Inside a vacuum capacitor, one plate ties together the pull stem, the bellows and the moving electrodes. Heights are from its lower face.

- Eight nested cups with 12 mm centre holes hang against the lower face.
- The stem's 11.94 mm spigot passes through, and the stem's 13.97 mm shoulder rests on top at 5 mm.
- The bellows' end cuff, 25.4 mm bore and 2 mm long, sits between 3 and 5 mm. Its folds are 38 mm across.
- Air in the bellows and the bellows' own spring force press the plate downward, off the stem's shoulder, with up to 123 N.
- 55 A RMS at 13.56 MHz passes from bellows to cups.
- Diameter up to 45 mm.
- Joints made at up to 1,000 °C. Vacuum outside the bellows, air inside.

Current crosses from the bellows to the cups here, so the plate is copper, and oxygen-free for furnace and vacuum. It is turned in one piece and brazed to its neighbours.

The disc is 39 mm across and 3 mm thick, just wider than the bellows' folds, with 1 mm edge radii. A hub of 25.34 mm rises 2 mm above it and centres the cuff, with 0.06 mm on diameter for filler. The cuff's end rests on the disc.

The 12 mm bore runs through disc and hub, so the spigot is held over 5 mm. That length matters because the air pushes the plate away from the shoulder, and the braze must hold in shear: 123 / (π × 12 × 5) = 0.65 MPa, a very light load. Small chamfers on the hub and the bore's upper edge ease assembly.

The part in CadQuery (millimetres):

```python
"""Moving plate."""

import cadquery as cq

EDGE = 0.3  # chamfer on turned edges
BRAZE_GAP = 0.06  # on the diameter, off the inner piece
SPIGOT_D = 12
PLATE_D, PLATE_T, PLATE_R = 39, 3, 1  # moving plate
BELLOWS_BORE = 25.4
CUFF_L = 2

hub = BELLOWS_BORE - BRAZE_GAP
plate = (
    cq.Workplane("XY")
    .circle(PLATE_D / 2)
    .extrude(PLATE_T)
    .edges("%CIRCLE")
    .fillet(PLATE_R)  # no sharp edge in the field
    .faces(">Z")
    .workplane()
    .circle(hub / 2)
    .extrude(CUFF_L)
    .faces(">Z")
    .workplane()
    .hole(SPIGOT_D)
    .faces(">Z")
    .edges()
    .chamfer(EDGE)
)

result = plate
```
